We need a cover for the opening above a drone's power board, which also serves as the shelf for the customer's flight controller, about 0.5 kg. The opening is a regular twelve-sided hole, 178 mm across its flats, in a 1.9 mm metal plate. That plate has M3 threads at radius 96 mm from the opening's centre, at 30, 90, 150, 210, 270 and 330 degrees. Screw heads of the arms begin at radius 108 mm.

Bare battery terminals at 44 V stand 7 mm below the cover, and nothing on the shelf may reach them electrically. From the opening's centre, with x toward 0 degrees and y toward 90, they stand at (-20, -1) and (-9, 18) mm, and their bare cable lugs reach to (-41, 11) and (-30, 30). Signal leads with plugs up to 20 x 8 mm come up from the board to the controller, and the customer hasn't settled where it will sit. It stays dry under a canopy.

With live terminals 7 mm below, the shelf itself should insulate. A metal sheet would need a separate liner, so I use 3 mm phenolic laminate, which is also stiff enough for a 0.5 kg controller. It is routed from sheet with all its holes.

The outline repeats the opening's twelve sides at 204 mm across flats. That laps 13 mm onto the metal all round and stays 6 mm clear of the arms' screw heads. Six 3.4 mm holes at radius 96 mm take the M3 screws; they sit 7 mm outside the opening's edge and 6 mm inside the hatch's own.

As the controller's place is open, there are four slots: three in a row at x = 38 mm, and one at (-38, -34). Each is 26 x 12 mm, so a 20 x 8 mm plug passes without being taken off its lead.

The row at x = -38 mm stops at one, because slots at (-38, 0) and (-38, 34) would lie right over the bare lugs of both poles, 7 mm below, where a dropped screw or a stray lead could touch them. The four slots stay at least 22 mm to the side of bare metal. A loose screw can still get in through those, so each terminal and its lug must also have an insulating boot; without the boots, the shelf alone doesn't meet the need. I ask the power board's designer for them. The terminals stand 22 mm apart, and the liquid sensor's 4 mm lead comes down to the board between their lugs. So each boot may be up to 16 mm wide, which leaves 6 mm for that lead, and it may rise up to 5 mm above the bare metal, which leaves 2 mm under the shelf.

CAD program (build123d, mm):

```python
"""Hatch plate. It carries the buyer's controller, and insulates it from the terminals below."""

import math
from build123d import *

ARM_ANGLES = range(0, 360, 60)
GAP_ANGLES = range(30, 360, 60)
HATCH_T = 3
PLATE_CORNER = 6
HATCH_R, HATCH_LAP = 89, 13  # to the twelve sides of the opening, and how far the hatch laps over them
HATCH_SCREW_R = 96
HATCH_SLOTS = [(38, -34), (38, 0), (38, 34), (-38, -34)]  # for the controller's leads; none lies over the terminals and their lugs
HATCH_SLOT_L, HATCH_SLOT_W = 26, 12
M3_CLEAR = 3.4
UP = (Align.CENTER, Align.CENTER, Align.MIN)


def sin(degrees):
    return math.sin(math.radians(degrees))


def cos(degrees):
    return math.cos(math.radians(degrees))


def turned(x, y, angle):
    return x * cos(angle) - y * sin(angle), x * sin(angle) + y * cos(angle)


def around(points, angles=ARM_ANGLES):
    return [turned(x, y, a) for a in angles for x, y in points]


def twelve_sides(tip, side):
    """Corners of a plan with six sides across the arms and six between them."""
    y = (side - tip * cos(30)) / sin(30)
    return around([(tip, -y), (tip, y)])


HATCH_HOLES = around([(HATCH_SCREW_R, 0)], GAP_ANGLES)


def hatch_outline(r):
    with BuildSketch() as outline:
        Polygon(*twelve_sides(r, r), align=None)
        fillet(outline.vertices(), PLATE_CORNER)
    return outline.sketch


def plate(outline, holes, thickness):
    with BuildPart() as sheet:
        extrude(outline, thickness)
        for d, places in holes:
            with Locations(*places):
                Cylinder(d / 2, thickness, align=UP, mode=Mode.SUBTRACT)
    return sheet.part


with BuildSketch() as outline:
    add(hatch_outline(HATCH_R + HATCH_LAP))
    with Locations(*HATCH_SLOTS):
        SlotOverall(HATCH_SLOT_L, HATCH_SLOT_W, mode=Mode.SUBTRACT)

result = plate(outline.sketch, [(M3_CLEAR, HATCH_HOLES)], HATCH_T)
```
